This is the right tail fin of a 78 g indoor drone. The craft often lands upside down, and the fin then keeps the aerial off the floor. The blade should flex before its root breaks.

Coordinates: x rearward and y to the right from the craft's middle, z up from the floor.

- Socket in the side of the PC-ABS canopy: eight-sided, corners at (x, z) 4.8, 33.6; 4.8, 35.2; 6.2, 36.8; 9.8, 37.4; 11.8, 35.4; 11.8, 33; 10.2, 31.5; 6.4, 31.9, all sides drawn in by 0.17 mm at y 9.5. It closes by 1° inward and ends at y 5.7.
- Inner face of the fin: it passes y 6.9 at x 35.4, z 44.5, and moves out 0.44 mm per mm downward and 0.07 mm per mm rearward.
- Nothing above z 50. The tip must top z 43, the canopy's height.

30,000 a year, 0 to 40 °C.

A fin that takes the weight of an upturned craft needs toughness more than stiffness, so it is moulded in PC-ABS.

The blade rises to z 44.5, above the canopy. Measured along y, it is 2.2 mm thick along a slanting crease and thins toward its edges, to about 1.4 mm at the top, which lets it flex. A panel 0.25 mm deep marks the inner face and leaves 1.95 mm along most of the crease, which is 1.8 mm square to the leaning blade.

An eight-sided boss at the front runs on as the root and fills the socket down to its end, with 0.03 mm of play a side and the same 1° of taper. The eight flats stop it from turning, and their sides and end give the area for a solvent joint. A 0.3 mm chamfer leads it in.

The root is hollow with a wall of 1.4 mm, so that no thick lump sinks under the boss. I estimate that it bears about twice the load that bends the blade, which a test must confirm.

The model, in CadQuery:

```python
"""Fin right."""

import math
import cadquery as cq

FIN = [(7.6, 36.5), (10.2, 39.8), (33.9, 44.5), (35.4, 44), (34.5, 40.4), (14.4, 29.4), (8.6, 32)]
FIN_TIP_Y, FIN_LEAN, FIN_SPLAY = 6.9, 0.44, 0.07  # inner face at the tip; y per z and per x
FIN_CREASE, FIN_THICK, FIN_EDGE = ((11.5, 35.3), (34.2, 40.6)), 2.2, 1.3
FIN_BOSS = [(4.8, 33.6), (4.8, 35.2), (6.2, 36.8), (9.8, 37.4), (11.8, 35.4), (11.8, 33), (10.2, 31.5), (6.4, 31.9)]
FIN_PANEL, FIN_PANEL_DEPTH = [(13.4, 37.6), (32.6, 41.6), (33.4, 40.9), (32, 40), (15.5, 33.4)], 0.25  # in the inner face
PEG_AT = (8.4, 34.3)
PEG_STEP = 0.2
PEG_WALL = 1.4
PEG_END = 5.7


def tan(degrees):
    return math.tan(math.radians(degrees))


def grown(points, by):
    """A polygon with its sides moved outward."""
    ring = [complex(*p) for p in points]
    hand = math.copysign(1, sum((a.conjugate() * b).imag for a, b in zip(ring, ring[1:] + ring[:1])))
    out = []
    for a, b, c in zip(ring[-1:] + ring[:-1], ring, ring[1:] + ring[:1]):
        m, n = (-1j * hand * d / abs(d) for d in (b - a, c - b))
        p = b + by * (m + n) / (1 + (m.conjugate() * n).real)
        out.append((p.real, p.imag))
    return out


def side(points, y0, y1):
    """A prism along y over an outline in x and z."""
    return cq.Workplane("XZ", origin=(0, y0, 0)).polyline(points).close().extrude(y0 - y1)


def rect(x0, x1, y0, y1):
    return [(x0, y0), (x1, y0), (x1, y1), (x0, y1)]


def loft(outlines):
    """A solid with straight sides through closed outlines in space."""
    wires = [cq.Wire.makePolygon([cq.Vector(*p) for p in points], close=True) for points in outlines]
    return cq.Workplane(obj=cq.Solid.makeLoft(wires, True))


def lengthwise(sections):
    """A solid through outlines in y and z, each at its x."""
    return loft([[(x, y, z) for y, z in points] for x, points in sections])


def peg(y0, y1, by=0):
    """The fin's eight-sided root between two values of y; it narrows by 1 degree into the canopy."""
    return loft([
        [(x, y, z) for x, z in grown(FIN_BOSS, by - PEG_STEP + (y - fin_face(*PEG_AT)) * tan(1))]
        for y in (y0, y1)
    ])


def fin_face(x, z):
    """The y of the right fin's inner face."""
    return FIN_TIP_Y + FIN_LEAN * (FIN[2][1] - z) + FIN_SPLAY * (x - FIN[3][0])


def inboard_of_fin(by=0):
    """All between the middle of the craft and the right fin's inner face."""
    corners = [cq.Vector(x, fin_face(x, z) + by, z) for x, z in rect(-5, 45, 20, 52)]
    outline = cq.Wire.makePolygon(corners, close=True)
    return cq.Workplane(obj=cq.Solid.extrudeLinear(outline, [], cq.Vector(0, -25, 0)))


def ridge(x):
    (x0, z0), (x1, z1) = FIN_CREASE
    return z0 + (z1 - z0) * (x - x0) / (x1 - x0)


def roof(x):
    return [
        (fin_face(x, ridge(x) + dz) + t, ridge(x) + dz)
        for dz, t in ((-8, FIN_EDGE - 0.1), (0, FIN_THICK), (5, FIN_EDGE), (5, -1), (-8, -1))
    ]


def make_fin_right():
    fin = lengthwise([(x, roof(x)) for x in (3, 37)]).intersect(side(FIN, 0, 20))

    # the eight-sided boss at its root
    levels = [(FIN_BOSS, 0, 0), (FIN_BOSS, 1, 1.9), (grown(FIN_BOSS, -1.2), 0.4, 1.9 + 1.2)]
    middle = fin_face(*PEG_AT)
    boss = loft([
        [
            (x, (fin_face(x, z) - 0.5 if not t else middle + lean * (fin_face(x, z) - middle) + t + 0.3), z)
            for x, z in points
        ]
        for points, lean, t in levels
    ])
    fin = fin.union(boss).cut(inboard_of_fin())
    fin = fin.cut(side(FIN_PANEL, 0, 20).intersect(inboard_of_fin(FIN_PANEL_DEPTH)))

    # the boss runs on as a hollow root, which bears about twice what bends the blade
    fin = fin.union(peg(PEG_END, middle + 3).intersect(inboard_of_fin(0.5)))
    fin = fin.edges("<Y").chamfer(0.3)
    core = loft([
        [(x, y, z) for x, z in grown(FIN_BOSS, -PEG_STEP - PEG_WALL - less)]
        for y, less in ((PEG_END, 0), (middle + 1, 0.1))
    ])
    return fin.cut(core)


result = make_fin_right()
```
